- Centre of a robot vacuum's drive wheel, between the axle and a soft tyre.
- Datum: the wheel's face toward the gearbox; depths run away from it.
- Axle: steel hexagon, 5 mm across flats, from 2.8 to 11.6 mm deep, with a round 5.96 mm shoulder above it. An M3 screw with a 7 mm washer and a wave washer, each 0.5 mm thick, holds the wheel from the far side.
- Tyre: TPE, moulded onto the hub, 70 mm outside and 15 mm wide. It must not creep round or come off sideways.
- Gearbox: a fixed round shield of 22.3 mm radius reaches 2.5 mm into the wheel. Inside it, fixed bosses reach 3 mm deep; the one round the axle has 6.6 mm radius and ends at 2.3 mm.
- Hair must not reach the axle.
- Loads: 18 N down or sideways at the tread; 0.6 N m.
- 200,000 a year.

The hub is a cup inside a rim, moulded in ABS. The cup's mouth has 22.9 mm radius, which leaves a 0.6 mm gap round the shield as a barrier to hair. The gap holds back tufts, but a single hair is under 0.1 mm thick and can still pass it. So a soft felt washer, 6 x 10 x 1 mm, goes on the axle before the wheel and is squeezed into the 0.5 mm between the hub's boss and the fixed one, which closes the way to the axle. The axle floats 0.2 mm either way, so that space runs from 0.3 to 0.7 mm and the felt always fills it. The cup's ribs start 5 mm deep, clear of the fixed bosses.

A solid rim would be 7 mm thick and would sink, so it is cored from the far side to 1.6 mm walls, of which the outer one thins to 1.4 mm at the far edge. Twelve ribs in the rim and six in the cup carry the wheel load to the boss.

The hexagon socket has no draft and is drawn 0.02 mm under size, to grip over its whole 8.75 mm and keep the wheel from rattling when the drive reverses. A moulded socket commonly strays 0.05 mm either way, so some would be 0.03 mm loose and rattle. The socket therefore has limits of 4.96 to 5.00 mm, reached by re-cutting its core pin after the first shots, and the axle's designer is asked for limits of 5.00 to 5.02 mm on the hexagon; the fit then runs from no play to 0.06 mm tight. A 7.6 mm sink on the far side takes screw and washer. The usual M3 wave washer is 8 mm across and does not go in, so the curved kind, 6 mm across, is bought.

Round the outside runs a rib 0.9 mm high and 2.4 mm wide, broken by ten gaps. The rib holds the tyre sideways and the gaps hold it against turning.

CAD program (CadQuery, mm):

```python
"""Hub, drawn about the axle: z = 0 is the face toward the gearbox, and depths run toward -z."""

import math
import cadquery as cq


def lean(height, angle):
    """How far a drafted wall moves over its height."""
    return height * math.tan(math.radians(angle))


DRAFT = 1
RIB_DRAFT = 0.7
CORNER_R = 0.6
TYRE_W = 15
HUB_R, HUB_MOUTH_R, HUB_WALL = 29.8, 22.9, 1.6
KEY_H, KEY_W, KEY_GAP, KEYS = 1, 2.4, 4, 10  # rib that the tyre is keyed to
HUB_RIBS, RIM_RIBS, RIB_T, RIB_TOP = 6, 12, 1.25, -5
HUB_BOSS_R, HUB_BOSS_TOP, HUB_SINK, HUB_SEAT, HEX_PRESS = 5.3, -2.8, 7.6, -11.55, 0.02  # the socket's limits are 4.96 and 5.00 across flats
HEX_AF = 5


def level(z):
    """A workplane across the axle at height z."""
    return cq.Workplane("XY", origin=(0, 0, z))


def key_rib():
    """The interrupted rib round the hub's middle."""
    ring = (
        level(-TYRE_W / 2)
        .circle(HUB_R + KEY_H)
        .circle(HUB_R - HUB_WALL / 2)
        .extrude(KEY_W / 2, both=True)
    )
    gaps = (
        level(-TYRE_W / 2)
        .polarArray(HUB_R, 180 / KEYS, 360, KEYS)
        .rect(4 * HUB_WALL, KEY_GAP)
        .extrude(KEY_W, both=True)
    )
    return ring.cut(gaps)


def hub_drum():
    """The face that hub and tyre share."""
    drum = (
        cq.Workplane("XZ")
        .polyline([
            (0, -TYRE_W),
            (HUB_R, -TYRE_W),
            (HUB_R + lean(TYRE_W / 2, DRAFT), -TYRE_W / 2),
            (HUB_R, 0),
            (0, 0),
        ])
        .close()
        .revolve(360, (0, 0, 0), (0, 1, 0))
    )
    return drum.union(key_rib())


def make_hub():
    web, slope = HUB_WALL - TYRE_W, lean(TYRE_W - HUB_WALL, DRAFT)

    # A cup that the shield closes, inside a rim that is cored from the far side
    cup = (
        level(0)
        .circle(HUB_MOUTH_R)
        .extrude(web, taper=DRAFT)
        .faces("<Z")
        .edges()
        .fillet(CORNER_R)
    )
    groove_outline = (
        cq.Sketch()
        .polygon([
            (HUB_MOUTH_R + HUB_WALL - slope, -TYRE_W),
            (HUB_R - HUB_WALL + slope, -TYRE_W),
            (HUB_R - HUB_WALL, -HUB_WALL),
            (HUB_MOUTH_R + HUB_WALL, -HUB_WALL),
            (HUB_MOUTH_R + HUB_WALL - slope, -TYRE_W),
        ])
        .vertices(">Y")
        .fillet(CORNER_R)
    )
    groove = cq.Workplane("XZ").placeSketch(groove_outline).revolve(360, (0, 0, 0), (0, 1, 0))
    hub = hub_drum().cut(cup).cut(groove)

    # Ribs in rim and cup
    rim_ribs = (
        level(-HUB_WALL)
        .polarArray((HUB_R + HUB_MOUTH_R) / 2, 0, 360, RIM_RIBS)
        .rect(HUB_R - HUB_MOUTH_R - HUB_WALL, RIB_T)
        .extrude(web + HUB_WALL, taper=RIB_DRAFT)
    )
    cup_ribs = (
        level(web)
        .polarArray((HUB_MOUTH_R + HUB_BOSS_R) / 2, 0, 360, HUB_RIBS)
        .rect(HUB_MOUTH_R - HUB_BOSS_R + HUB_WALL, RIB_T)
        .extrude(RIB_TOP - web, taper=RIB_DRAFT)
    )
    hub = hub.union(rim_ribs).union(cup_ribs)

    # Boss with the hexagon socket, which has no draft and grips over its whole length, and the wheel screw's sink
    boss = level(web).circle(HUB_BOSS_R).extrude(HUB_BOSS_TOP - web, taper=DRAFT)  # its top squeezes the felt washer
    socket = (
        level(HUB_SEAT)
        .polygon(6, (HEX_AF - HEX_PRESS) / math.cos(math.radians(30)))
        .extrude(HUB_BOSS_TOP - HUB_SEAT)
    )
    sink = level(-TYRE_W).circle(HUB_SINK / 2).extrude(HUB_SEAT + TYRE_W, taper=DRAFT)
    return hub.union(boss).cut(socket).cut(sink)


result = make_hub()
```
